Three slit clamps on a feeder's stand are closed by hand, each with one screw and a sliding bar. Design the screw; we need 1,200 a year.

Depths run from the clamp's outer face:

- a PTFE-faced washer, 20 mm across with a 10.2 mm hole, sunk flush with that face;
- clearance hole of 11 mm down to 25.5 mm;
- thread M10 × 1.25 in the far jaw, from 25.5 to 48 mm.

The bar is 10 mm in diameter and slides through the screw. Its middle must stand at least 30 mm off the clamp, for the fingers. A hand gives up to 200 N at 120 mm from the axis. The thread is greased, friction 0.10; the washer has 0.05. The screw is tightened many times a day in wood dust.

200 N at 120 mm is 24 N·m. With the pitch and both frictions, each kilonewton of pull costs about 1.07 N·m, so the screw sees some 22.4 kN. That settles the material: alloy steel 42CrMo4, quenched and tempered, turned from bar and zinc plated.

The weakest section is the 8.2 mm relief under the stem, 53 mm² in area. It carries 22.4 kN / 53 mm² = 420 MPa, and about 500 with the twist from the thread. Quenched and tempered bar of this size yields at 750 MPa; soft-annealed bar could stretch. The relief is 3 mm long and lets the thread run out before the stem. Square corners at its ends would start cracks under a pull repeated many times a day, so each end has a radius of 0.6 mm. Under the stem this spreads to a diameter of 9.4 mm, which clears the washer's 10.2 mm hole.

The thread ends at 48 mm, so it fills the far jaw and no more. The stem is 19 mm across; inside its 1 mm chamfer it bears on the 20 mm washer out to a diameter of 17 mm. It is 47 mm long, with a 10.3 mm cross hole at 33 mm, which leaves the bar free to slide and clear of the clamp.

The model, in CadQuery:

```python
"""Short T-screw. z = 0 is the stem's underside, at the clamp's outer face; z points out of the clamp, so the brief's depths are negative here."""

import cadquery as cq

T_STEM_D = 19
T_STEM_L = 47
T_BAR_Z = 33
T_BAR_D = 10
T_SHORT = 48
T_THREAD = 10
T_RELIEF_D = 8.2
T_RELIEF_L = 3
T_RELIEF_R = 0.6  # at both ends of the relief, against fatigue cracks

length = T_SHORT
lead = 1

# stem
screw = (
    cq.Workplane("XY")
    .circle(T_STEM_D / 2)
    .extrude(T_STEM_L)
    .edges("%CIRCLE")
    .chamfer(lead)
)

# relief and thread
screw = (
    screw.faces("<Z")
    .workplane(origin=(0, 0, 0))
    .circle(T_RELIEF_D / 2)
    .extrude(T_RELIEF_L)
    .faces("<Z")
    .workplane(origin=(0, 0, 0))
    .circle(T_THREAD / 2)
    .extrude(length - T_RELIEF_L)
    .faces("<Z")
    .edges()
    .chamfer(lead)
)
screw = (
    screw.edges("%CIRCLE")
    .filter(lambda edge: abs(edge.radius() - T_RELIEF_D / 2) < 0.01)
    .fillet(T_RELIEF_R)
)

# cross hole for the bar
bar_hole = (
    cq.Workplane("YZ")
    .center(0, T_BAR_Z)
    .circle((T_BAR_D + 0.3) / 2)
    .extrude(T_STEM_D, both=True)
)

result = screw.cut(bar_hole)
```
